We need the upper deck of a hexacopter frame: it ties six arms together and carries a 4.8 kg battery and the electronics.

From the centre, nose toward −y, in mm:
- Arm blocks at 30° from the nose, then every 60°: M4 at radii 144 and 192, ±16 across. Arm lift: 59 N at radius 650. The lower deck is 41.5 away.
- M3: posts (±46, −180), (±132, ±42), (±30, 198); cover posts (±160, ±24); battery tray (±87, ±98); shelf (±50, 136), (±50, 190); computer (±36, 163).
- Rubber dampers, 6 mm necks for 1.5 sheet: (±38, −170), (±38, −130).
- Cable grommets, 20 mm, also for 1.5 sheet: (±100, ±78).
- Battery connector 34 × 14 at (0, 94), floating 1.2 each way.
- Battery straps 20 × 1.2 pass down at x ±80.6, y −62 and 66.

Stay within y −188 to 209 and inside the cover's side walls, except along the arms. The cover's walls run 1.3 outside an outline through (±113, −187), (±125, −58), (±189, ±27), (±128, 56) and (±134, 208), its corners rounded 26, 55, 16, 45 and 34. Fifty a year.

Dampers and grommets both grip 1.5 mm sheet, so the thickness is settled if the strength allows it. It does for the arms: an arm's moment of 59 × 506 = 29,900 N mm becomes 720 N of push or pull over the 41.5 mm between decks. Past the window in each arm's tongue that is 720 / 34.5 = 21 MPa in 7075-T6.

The plate is laser-cut in one piece and anodised. Its tongues run out to radius 196 under all the arm screws.

The connector's opening is 37.4 × 17.4 mm. That leaves 0.5 mm a side after the connector has floated its full 1.2 mm, so the deck never pushes on it. The strap slots are 25 × 3 mm and let a 20 mm strap pass without bunching.

Large windows under the battery take out weight. The strips left between them join the arm tongues and the tray's screw points. Sag under the battery needs a test.

The part in CadQuery (millimetres):

```python
"""Top plate."""

import math
import cadquery as cq

CLEAR = {2.5: 2.9, 3: 3.4, 4: 4.5, 6: 6.6}  # ISO 273, medium
ARM_ANGLES = [270 - bearing for bearing in range(30, 360, 60)]  # rotors 1 to 6, clockwise from the nose
ROOT_R = 140
ROOT_SQUARE = 40
ROOT_FLANGE = 8
ROOT_BLOCK = 56
ROOT_SCREWS = [(z, x) for z in (ROOT_FLANGE / 2, ROOT_BLOCK - ROOT_FLANGE / 2) for x in (-16, 16)]  # along and across the arm
HANGER_R = ROOT_R + ROOT_BLOCK
PLATE_T = 1.5
POSTS = [(s * x, y) for x, y in ((46, -180), (132, -42), (132, 42), (30, 198)) for s in (-1, 1)]
SHELL_POSTS = [(x, y) for x in (-160, 160) for y in (-24, 24)]
GROMMETS, GROMMET_HOLE = [(x, y) for x in (-100, 100) for y in (-78, 78)], 20
TOP_WINDOWS = [[(6, -92), (68, -92), (68, -8), (6, -8)], [(6, 4), (68, 4), (68, 76), (6, 76)], [(6, 122), (28, 122), (28, 186), (6, 186)], [(44, 146), (52, 146), (68, 182), (44, 182)],
               [(92, -44), (106, -44), (130, -14), (130, 14), (106, 44), (92, 44)], [(6, -168), (26, -168), (26, -124), (6, -124)]]
WINDOW_R = 5
PLAN = [(113, -187, 26), (125, -58, 55), (189, -27, 16), (189, 27, 16), (128, 56, 45), (134, 208, 34)]  # the rim from above, 1.3 inside the cover: x, y, corner radius
BATTERY = (160, 235, 68)
TRAY_SCREWS = [(x, y) for x in (-87, 87) for y in (-98, 98)]
STRAPS, STRAP = (-62, 66), (20, 1.2)
DOCK_Y = 94
DOCK = (34, 14)
DOCK_FLOAT = 1.2
FLIGHT_Y = -150
DAMPERS = [(x, y) for x in (-38, 38) for y in (-20, 20)]
DAMPER_NECK = 6
SHELF_Y = 163
SHELF_POSTS = [(x, y) for x in (-50, 50) for y in (-27, 27)]
COMPUTER_SCREWS = [(s * 72 / 2, SHELF_Y) for s in (-1, 1)]


def both_sides(half):
    return [*half, *[(-c[0], *c[1:]) for c in reversed(half)]]


def arm_points(points):
    """Points (along, across) of one arm, on all six."""
    turns = [(math.cos(math.radians(angle)), math.sin(math.radians(angle))) for angle in ARM_ANGLES]
    return [(r * c - t * s, r * s + t * c) for c, s in turns for r, t in points]


def rounded_block(length, width, radius, x=0, y=0):
    """A block as thick as the plate, centred on x, y, with rounded corners."""
    return cq.Workplane().box(length, width, PLATE_T, centered=(True, True, False)).edges("|Z").fillet(radius).translate((x, y, 0))


DAMPER_HOLES = [(x, FLIGHT_Y + y) for x, y in DAMPERS]
SHELF_HOLES = [(x, SHELF_Y + y) for x, y in SHELF_POSTS]
DOCK_WINDOW = tuple(size + 2 * DOCK_FLOAT + 1 for size in DOCK)


def make_top_plate():
    """The rim follows the cover, with a tongue along each arm."""
    rim = both_sides(PLAN)
    top = cq.Workplane().polyline([c[:2] for c in rim]).close().extrude(PLATE_T)
    for x, y, radius in rim:
        top = top.edges(cq.selectors.NearestToPointSelector((x, y, PLATE_T / 2))).fillet(radius)

    tongue = rounded_block(HANGER_R, ROOT_SQUARE + 1, 1.5, x=HANGER_R / 2)
    for angle in ARM_ANGLES:
        top = top.union(tongue.rotate((0, 0, 0), (0, 0, 1), angle))

    arm_window = rounded_block(ROOT_BLOCK - 2 * ROOT_FLANGE - 4, 18, WINDOW_R, x=ROOT_R + ROOT_BLOCK / 2)
    for angle in ARM_ANGLES:
        top = top.cut(arm_window.rotate((0, 0, 0), (0, 0, 1), angle))

    for corners in TOP_WINDOWS:
        window = cq.Workplane().polyline(corners).close().extrude(PLATE_T).edges("|Z").fillet(WINDOW_R - 2)
        top = top.cut(window).cut(window.mirror("YZ"))

    holes = [
        (CLEAR[4], arm_points([(ROOT_R + z, x) for z, x in ROOT_SCREWS])),
        (CLEAR[3], [*POSTS, *SHELL_POSTS, *TRAY_SCREWS, *SHELF_HOLES, *COMPUTER_SCREWS]),
        (DAMPER_NECK, DAMPER_HOLES),
        (GROMMET_HOLE, GROMMETS),
    ]
    for diameter, places in holes:
        top = top.cut(cq.Workplane().pushPoints(places).circle(diameter / 2).extrude(PLATE_T))

    top = top.cut(rounded_block(*DOCK_WINDOW, 2, y=DOCK_Y))
    strap_places = [(s * (BATTERY[0] + STRAP[1]) / 2, y) for s in (-1, 1) for y in STRAPS]
    return top.cut(cq.Workplane().pushPoints(strap_places).slot2D(STRAP[0] + 5, 3, 90).extrude(PLATE_T))


result = make_top_plate()
```
